Holds the springs of one clamping arm in a curtain robot's side. In mm from the recess's centre on the body's face: x outward, y across, z up.

- Recess: 22.2 × 64, crossed by 29.6 × 13.4; depth limit 11.
- Two springs, 8.4 across, axes x −4.8, y ±4.95.
- Slider: 18.6 wide, x −0.25 to 4.3, feet to x −9. Stop its lower end at z −29.8.
- Spring guide: bar 18.5 wide, top at z 29.8; 100 N upward. Pack inserted from outside, springs squeezed.
- Arm: 6.5 wide, x 0.2 to 4.3, leaving upward.
- Cover: four 3.5 bosses ending at x 2.9, y ±13.4, z ±15, with 1.3 pilots.
- Two latch tabs sliding 1.8 along y: legs z ±4.8, out to y ±15.9; bodies z ±7.15; wings x 2.15 to 4.4, z ±9.1, stopped at y ±15.8. Each has two tongues over the box's side wall, x 4.6 to 6.3, from z 4.75 to 7.15 above and below the middle, reaching in to y ±7 before the tab is pressed. Return springs 3.8 across, x 3.35, inner ends y ±10.6.
- 200,000 yearly.

The box is a tray, 21.6 × 63.6 mm, that plugs into the recess. It reaches 10.4 mm in. Moulded ABS combines the spring channels, slider guide, latch seats and screw ears in one piece.

The 100 N decides the ends. Their walls are 2 mm thick, against 1.3 mm at the sides, and the recess's edge backs them after 0.2 mm of play. The same walls stop the slider below and the guide above. Both are notched 7.3 mm wide for the arm, and a bevel on their inner edges helps squeeze the spring pack as it goes in.

A 1 mm divider parts the springs and carries the slider's inner face.

At mid-height, open ways let the latch legs through and grooves seat their springs. Small ledges and posts carry the tabs' wings and stop them. Four 1 mm ears have close 1.8 mm holes for 1.6 mm screws, so they also locate the cover.

The model, in CadQuery:

```python
"""Spring box. The cover's inner plate: it enters the recess, holds the springs in two channels, guides the slider and keeps both tabs."""

import math
import cadquery as cq

DRAFT = 0.6  # degrees, the least on deep moulded walls
SLOPE = math.tan(math.radians(DRAFT))
CATCH_Y, CATCH_Z = 14.8, 6.7  # half sizes of the latch notches in the body's recess
SEAM = 0.1
SHANK_W = 6.5
BOX_Y, BOX_Z, BOX_DEEP, BOX_FLOOR, BOX_WALL, BOX_END_WALL = 10.8, 31.8, 10.4, 1, 1.3, 2
BOX_END_X, BOX_SIDE_X, BOX_SEAT_X, LEAD_IN, DIVIDER_T = 1.6, 4.5, 7.2, 0.7, 1  # heights of its end walls, side walls and spring seats
ROOM_Y, ROOM_Z = BOX_Y - BOX_WALL, BOX_Z - BOX_END_WALL
EAR_Y, EAR_Z, EAR_X, EAR_T, EAR_W = 13.4, 15, 1.9, 1, 8
COVER_SCREWS = [(side * EAR_Y, way * EAR_Z) for side in (1, -1) for way in (1, -1)]  # one in each ear, so that the slider's thrust can't twist the cover
COVER_CLEAR_D = 1.8
SLIDE_PLAY = 0.2
ARM_WAY = SHANK_W / 2 + 0.4
SLIDER_IN = -0.25
GUIDE_T = 1.3
TAB_H = 14.3
TAB_SEAT_Y = 17.2
LEG_Z = 4.8
TAB_PLAY = 0.15
TONGUE_W = 2.4
WING_Y = 15.8
WING_Z = 9.1
LEDGE_X = 2
POST_X = 4
POST_W = 1.1
LATCH_SPRING_X, LATCH_SEAT_Y = 3.35, BOX_Y - 0.2
LATCH_SPRING = dict(wire=0.4, outer=3.8, active_coils=6, free_length=10.4, fitted_length=TAB_SEAT_Y - LATCH_SEAT_Y)  # 4 to 6 N
BOTH = (1, -1)


def block(x0, x1, y0, y1, z0, z1):
    """A box by its limits."""
    center = ((x0 + x1) / 2, (y0 + y1) / 2, (z0 + z1) / 2)
    return cq.Workplane("XY", origin=center).box(abs(x1 - x0), abs(y1 - y0), abs(z1 - z0))


def level(x):
    """A workplane across the box at height x."""
    return cq.Workplane("YZ", origin=(x, 0, 0))


def ears():
    inner, outer = BOX_Y - 1, EAR_Y + 2.6
    return (
        level(EAR_X)
        .pushPoints([(side * (inner + outer) / 2, way * EAR_Z) for side in BOTH for way in BOTH])
        .rect(outer - inner, EAR_W)
        .extrude(EAR_T)
        .edges("|X")
        .fillet(1)
    )


floor, cheek, seat = BOX_FLOOR - BOX_DEEP, CATCH_Z - 0.3, TAB_H / 2 - TONGUE_W - 0.3
outline = cq.Sketch().rect(2 * BOX_Y, 2 * BOX_Z).vertices().fillet(1.5).reset()

part = level(SEAM).placeSketch(outline).extrude(-BOX_DEEP - SEAM, taper=DRAFT)
part = part.union(level(SEAM).rect(2 * (CATCH_Y - 0.3), 2 * cheek).extrude(-BOX_DEEP - SEAM, taper=DRAFT))
part = part.faces("<X").edges().chamfer(0.5)
part = part.union(level(SEAM).placeSketch(outline).extrude(BOX_SEAT_X - SEAM, taper=DRAFT))
part = part.union(ears())

grow = BOX_SEAT_X * SLOPE
part = part.cut(
    level(BOX_SEAT_X).rect(2 * (ROOM_Y + grow), 2 * (ROOM_Z + grow)).extrude(floor - BOX_SEAT_X, taper=DRAFT)
)

for way in BOTH:  # the end walls stop the slider, and are notched for the arm
    part = part.cut(block(BOX_SIDE_X, BOX_SEAT_X, -BOX_Y, BOX_Y, way * seat, way * BOX_Z))
    part = part.cut(block(BOX_END_X, BOX_SIDE_X, -BOX_Y, BOX_Y, way * (ROOM_Z - 1), way * BOX_Z))
    part = part.cut(block(SEAM, BOX_SIDE_X, -ARM_WAY, ARM_WAY, way * (ROOM_Z - 1), way * BOX_Z))
    # lead-in that squeezes the spring pack as it goes in
    part = part.cut(
        cq.Workplane("XZ")
        .polyline([(BOX_END_X - LEAD_IN, way * ROOM_Z), (BOX_END_X, way * ROOM_Z), (BOX_END_X, way * (ROOM_Z + LEAD_IN))])
        .close()
        .extrude(ROOM_Y, both=True)
    )

# parts the springs, and carries the slider
part = part.union(
    level(floor)
    .rect(DIVIDER_T + 2 * (SLIDER_IN - floor) * SLOPE, 2 * (ROOM_Z - GUIDE_T - SLIDE_PLAY))
    .extrude(SLIDER_IN - SLIDE_PLAY - floor, taper=DRAFT)
)

groove, bottom = LATCH_SPRING["outer"] / 2 + 0.2, LATCH_SPRING_X - LATCH_SPRING["outer"] / 2 - TAB_PLAY
for side in BOTH:
    # ways for the latch legs
    part = part.cut(
        level(SEAM)
        .center(side * (BOX_Y + CATCH_Y + 1) / 2, 0)
        .rect(CATCH_Y + 1 - BOX_Y, 2 * (LEG_Z + SLIDE_PLAY))
        .extrude(floor - SEAM, taper=DRAFT)
    )
    # seats of the latch springs
    part = part.cut(
        level(BOX_SEAT_X)
        .center(side * (LATCH_SEAT_Y - 0.05 + BOX_Y + 1) / 2, 0)
        .rect(BOX_Y + 1 - (LATCH_SEAT_Y - 0.05), 2 * groove)
        .extrude(bottom - BOX_SEAT_X, taper=DRAFT)
    )

for side in BOTH:  # ledges and posts for the tabs' wings
    for way in BOTH:
        inner, outer = way * (TAB_H / 2 + SLIDE_PLAY), way * (WING_Z + SLIDE_PLAY)
        part = part.union(block(SEAM, LEDGE_X, side * (BOX_Y - 0.5), side * (WING_Y + POST_W), inner, outer))
        part = part.union(block(LEDGE_X, POST_X, side * WING_Y, side * (WING_Y + POST_W), inner, outer))

part = part.cut(level(EAR_X).pushPoints(COVER_SCREWS).circle(COVER_CLEAR_D / 2).extrude(EAR_T))

result = part
```
